- Stiffens a folded 2 mm galvanised steel fascia from inside, behind one hinge of an awning.
- Datum: the inside of the fold where the sloping eave meets the upright band. The band rises 113 mm from it; the eave runs 184 mm back and 99 mm down.
- The hinge plate lies outside on the eave, from 16 to 76 mm from the fold. Its pin is 26 mm from the fold and 19 mm out from the sheet.
- Two screw heads, 9.5 mm across, stand inside, 18 mm to each side of the hinge's middle.
- Under snow the hinge pushes with 1.6 kN, upward and 20° outward.
- The fold has a 2 mm inside radius.
- Outdoors, coated with the fascia.
- 120 a year.

About 1.05 kN of the hinge's push acts square to the eave and would dent a bare 2 mm sheet. An upright web behind the hinge's middle carries it round the fold into the band.

I cut it from the fascia's own 2 mm galvanised steel, so the two weld and coat alike. It is flat and needs no bend. At 2 mm thick it passes easily between the screw heads.

It follows the eave for 67 mm, which backs most of the hinge plate, and the band for its full 113 mm. At the fold it is 54 mm deep and narrows to 12 mm at the top, as the moment fades. The line of the push passes the fold 2 mm inside the band, so 25 mm from the middle of that depth. With all of its upright part, 1500 N, on the rib alone: 1500 N × 25 mm over 972 mm³ gives 39 MPa, and 1500 N over 108 mm² adds 14. That makes 53 MPa, where soft galvanised sheet yields from about 140. Its corners have a 3 mm radius, which clears the bend. The edges are set back 0.1 mm for fit-up.

CAD program (CadQuery, mm):

```python
"""Eave rib. Takes the thrust of an awning hinge from the eave into the band above it.
x points outward, y up, and z along the fold, from the middle of the rib's thickness. The inside of the fold lies at x 933, y 99."""

import cadquery as cq

SKIN = 2
CROWN = [(-698, 698, 607, 0, 1922), (-748, 749, 659, 4, 1922), (-748, 933, 818, 22, 2021),
         (-748, 933, 818, 22, 2134), (-699, 884, 769, 22, 2213), (-640, 820, 730, 2, 2213)]
Z_CROWN = CROWN[0][4]

eave, low, high = (cq.Vector(level[1], level[4] - Z_CROWN, 0) for level in CROWN[1:4])
start = low + (eave - low) * 0.32

result = (
    cq.Workplane("XY")
    .polyline([start, low, high, high - cq.Vector(12, 0, 0), start + cq.Vector(0, 20, 0)])
    .close()
    .offset2D(-0.1)
    .extrude(SKIN / 2, both=True)
    .edges("|Z")
    .fillet(3)
)
```
